- Forty rubber sensor fingers stand in a ring round a pipeline inspection pig. This part keeps each one at its own angle, so that its readings can be placed on the pipe's wall.
- Datum: the tool's axis, with angles from the top.
- It lies on the rear face of an aluminium flange, 284 mm across, with a hub of 228 mm diameter passing through. The flange has twelve 6.6 mm holes on a 246 mm circle, the first at 15°. M6 screws come through them from the front and reach 5 mm past the face.
- The fingers' feet are pressed against its other side. Each foot has a stud 5 mm in diameter and 4 mm long, on a 266 mm circle, the first at −13.5° and then every 9°.
- The wall presses each finger with up to about 15 N and drags it rearward.
- Wet with oil or gas. Ten a year.

The job is a pattern of forty accurate holes and twelve threads in a flat ring. Laser cutting gives the outline and the stud holes in one setting, with no indexing on a mill.

I use 5 mm stainless 316. The 4 mm studs then don't bottom on the flange, and the M6 screws get five full threads, which they fill exactly. Stainless also doesn't rust in a wet tool.

The ring is 228.6 mm inside, 0.3 mm clear of the hub all round, and 284 mm outside like the flange. The stud holes are 5.3 mm: enough play to drop a moulded foot in, yet only 0.15 mm to a side. The screw circle lies 10 mm inside the stud circle, so no thread can break into a stud hole. The threads are drilled and tapped in a jig after cutting.

The model, in CadQuery:

```python
"""Index plate."""

import cadquery as cq

FINGERS = 40
FINGER_FOOT_R = 114
FINGER_STUD = (5, 4)
FINGER_STUD_R = 133
FINGER_RING_R = 142
INDEX_T, INDEX_SCREW_R = 5, 123

plate = (
    cq.Workplane("XY")
    .circle(FINGER_RING_R)
    .circle(FINGER_FOOT_R + 0.3)
    .extrude(INDEX_T)
    .faces(">Z")
    .workplane()
    .polarArray(FINGER_STUD_R, -1.5 * 360 / FINGERS, 360, FINGERS)
    .hole(FINGER_STUD[0] + 0.3)
    .faces(">Z")
    .workplane()
    .polarArray(INDEX_SCREW_R, 15, 360, 12)
    .hole(6)
)

result = plate
```
